- The conductor in a two-stud electrical toy brick: it joins two metal studs on top to whichever metal stud is below.
- Datum: midway between the studs, heights from the brick's base.
- Top studs: riveted to the strip at ±4 mm by 1.4 mm tails. The strip's upper face lies against the roof at 8.4 mm.
- Studs below: at ±4 mm, 4.9 mm across and 1.8 mm high. Either may be the live one, and each press-on must make contact.
- Space: a channel 3.2 mm wide; end walls 2.8 mm beyond each stud's axis, 3.2 mm at the mouth.
- Current: 0.15 A steady, 0.4 A at most, at 3.7 V, so contacts must not tarnish.
- Used hundreds of times by children. Four per toy, 80,000 a year.

Either end may be the live one, so the strip is symmetrical: a flat 11.7 mm long and 2.8 mm wide with two 1.5 mm rivet holes, and a finger bent down at each end.

Each finger lies along the outer side of the stud and runs straight down to about 0.9 mm above the base, where a 0.7 mm tip flares out by 25° to guide the stud in. It wipes as the brick goes on, which keeps the contact clean.

The stock is 0.25 mm phosphor bronze. The finger is formed 3° further in than it sits, so the stud pushes it back 0.35 mm with about 0.75 N. At its root that is 0.75 × 7/0.029 = 180 MPa, far below the yield of spring-hard bronze, so it keeps its force.

Stamping and forming in one die suits the number. Gilding keeps a contact at so low a voltage and force from tarnishing.

The part in build123d (millimetres):

```python
"""Wire strip 1x2. z = 0 is the strip's lower face, 8.15 mm above the brick's base; the fingers point down."""

import math
from build123d import *

PITCH = 8
PLATE = 3.2  # height of one level; a brick is three
STUD_D = 4.9
ROOF = 1.2
LEAD_IN = 0.3
STRIP_T, STRIP_W, STRIP_BEND_R = 0.25, 2.8, 0.6
FINGER_KNEE, FINGER_TIP, FINGER_FLARE = 0.9, 0.7, 25  # a strip's spring finger wipes the side of the stud below
WIRE_SEAT = 3 * PLATE - ROOF  # height of the strip's upper face
RIVET_HOLE = 1.5
SWITCH_STUDS, SWITCH_LEVELS, SWITCH_X = 7, 4, -15  # the switch values are for a switch block's strips, which share this code; they don't shape this one
SWITCH_H = 3.5
SWITCH_PIN_PITCH, SWITCH_PIN_HOLE, SWITCH_PIN_CLEAR = 2.5, 0.8, 1.5
SWITCH_SEAT = SWITCH_LEVELS * PLATE - ROOF - SWITCH_H


def strip_layout(kind):
    """A contact strip: x of its two ends, x of its rivets, its other holes as (x, diameter), and its height in the block.

    kind: a wire block's length in studs, or the "rear" or "front" half of the switch block. An end with a rivet has a finger."""
    end = ((SWITCH_STUDS if isinstance(kind, str) else kind) - 1) * PITCH / 2
    pins = [SWITCH_X + k * SWITCH_PIN_PITCH for k in (-1, 0, 1)]
    if kind == "rear":
        return -end, pins[1] + 0.9, [-end], [(pins[0], SWITCH_PIN_CLEAR), (pins[1], SWITCH_PIN_HOLE)], SWITCH_SEAT
    if kind == "front":
        return pins[2] - 0.9, end, [end], [(pins[2], SWITCH_PIN_HOLE)], SWITCH_SEAT
    return -end, end, [-end, end], [], WIRE_SEAT


FINGER_ROOT = STUD_D / 2 - STRIP_BEND_R  # from the rivet to where the bend begins


def finger(seat):
    """Bent down beside the stud, as it sits on one, and flared at its tip as a lead-in."""
    x, knee, flare = (STUD_D + STRIP_T) / 2, FINGER_KNEE - seat + STRIP_T, math.radians(FINGER_FLARE)
    with BuildPart() as part:
        with BuildSketch(Plane.XZ):
            with BuildLine():
                FilletPolyline((FINGER_ROOT - LEAD_IN, STRIP_T / 2), (x, STRIP_T / 2), (x, knee),
                               (x + FINGER_TIP * math.sin(flare), knee - FINGER_TIP * math.cos(flare)), radius=STRIP_BEND_R + STRIP_T / 2)
            trace(line_width=STRIP_T)
        extrude(amount=STRIP_W / 2, both=True)
    return part.part


def strip_ends(kind, reach):
    """x of a strip's two ends, if each finger reaches so far past its rivet."""
    start, end, rivets, *_ = strip_layout(kind)
    return start - reach * (start in rivets), end + reach * (end in rivets)


kind = 2

_, end, rivets, holes, seat = strip_layout(kind)
left, right = strip_ends(kind, FINGER_ROOT)
with BuildPart() as part:
    with BuildSketch():
        with Locations(((left + right) / 2, 0)):
            Rectangle(right - left, STRIP_W)
        for x, d in [*holes, *[(x, RIVET_HOLE) for x in rivets]]:
            with Locations((x, 0)):
                Circle(d / 2, mode=Mode.SUBTRACT)
    extrude(amount=STRIP_T)
    with Locations(*[Location((x, 0, 0), (0, 0, 0 if x == end else 180)) for x in rivets]):
        add(finger(seat))

result = part.part
```
